We need a small part that levels two table panels where they meet. It is fixed under one panel and reaches under the next as they close: 20 per table, 6,000 a year.

Datum: the seam line and the panels' undersides. Both panels are 22 mm solid walnut. The moving panel arrives from up to 40 mm away and may come in slightly low; it must find its way on without being lifted or scraped, and end with a step of no more than 0.5 mm.

An identical part points the other way 35 mm along the seam. The seam opens 40 mm, and with tabs reaching in from both sides a leaf still has to swing through. A frame rail passes 6 mm below the undersides. One tab may have to carry 375 N pressing down on its projecting end. Indoor use, with hands nearby.

With 6 mm of height and 375 N on a short cantilever, this has to be steel: S355 plate, 4 mm thick. At this number it is laser-cut, drilled, ground, tumbled to take off the burrs and zinc plated.

The tab is 66 × 30 mm, which leaves 5 mm to its neighbour along the seam. It projects 16 mm, so two opposing tabs take 32 mm of the 40 mm opening.

The tongue is ground 0.3 mm low, so it doesn't lift the next panel, and the step it allows stays under 0.5 mm. Its tip is 2 mm thick, with a 15° ramp that picks up a panel arriving low.

Two countersunk holes, 16 and 40 mm from the seam, keep the heads flush above the frame rail. If the load sits at the top of the ramp, the moment at the first screw is 375 × 25.7 = 9.6 Nm. With 22 mm of plate left beside the countersink that is about 165 MPa, under half the steel's yield. The corners are rounded to 5 mm.

The part in FreeCAD (millimetres):

```python
"""Tab."""

import math

import FreeCAD as App
import Part
from FreeCAD import Vector

CLEAR_4 = 4.5
SINK_4 = 8
TAB_L, TAB_W, TAB_T, TAB_R, TAB_OUT, TAB_SCREW_X = 66, 30, 4, 5, 16, (16, 40)
TAB_LAND, TAB_RAMP, TAB_PLAY = 2, 15, 0.3  # a tab slips under the next panel without lifting it

tab = Part.makeBox(TAB_L, TAB_W, TAB_T, Vector(-TAB_OUT, -TAB_W / 2, -TAB_T))
upright = [e for e in tab.Edges if e.BoundBox.ZLength > TAB_T / 2]
tab = tab.makeFillet(TAB_R, upright)

# lead-in under the next panel
ramp_rise = TAB_OUT * math.tan(math.radians(TAB_RAMP))
ramp_z = TAB_LAND - TAB_T
profile = Part.makePolygon([
    Vector(-TAB_OUT, -TAB_W, ramp_z),
    Vector(0, -TAB_W, ramp_z + ramp_rise),
    Vector(-TAB_OUT, -TAB_W, ramp_z + ramp_rise),
    Vector(-TAB_OUT, -TAB_W, ramp_z),
])
lead_in = Part.Face(profile).extrude(Vector(0, 2 * TAB_W, 0))
play = Part.makeBox(TAB_OUT, TAB_W, TAB_PLAY, Vector(-TAB_OUT, -TAB_W / 2, -TAB_PLAY))
tab = tab.cut(lead_in).cut(play)

for x in TAB_SCREW_X:
    hole = Part.makeCylinder(CLEAR_4 / 2, TAB_T + 2, Vector(x, 0, -TAB_T - 1))
    # a 90 degree countersink is as deep as its radius
    sink = Part.makeCone(SINK_4 / 2, 0, SINK_4 / 2, Vector(x, 0, -TAB_T))
    tab = tab.cut(hole).cut(sink)

result = tab
Part.show(result)
```
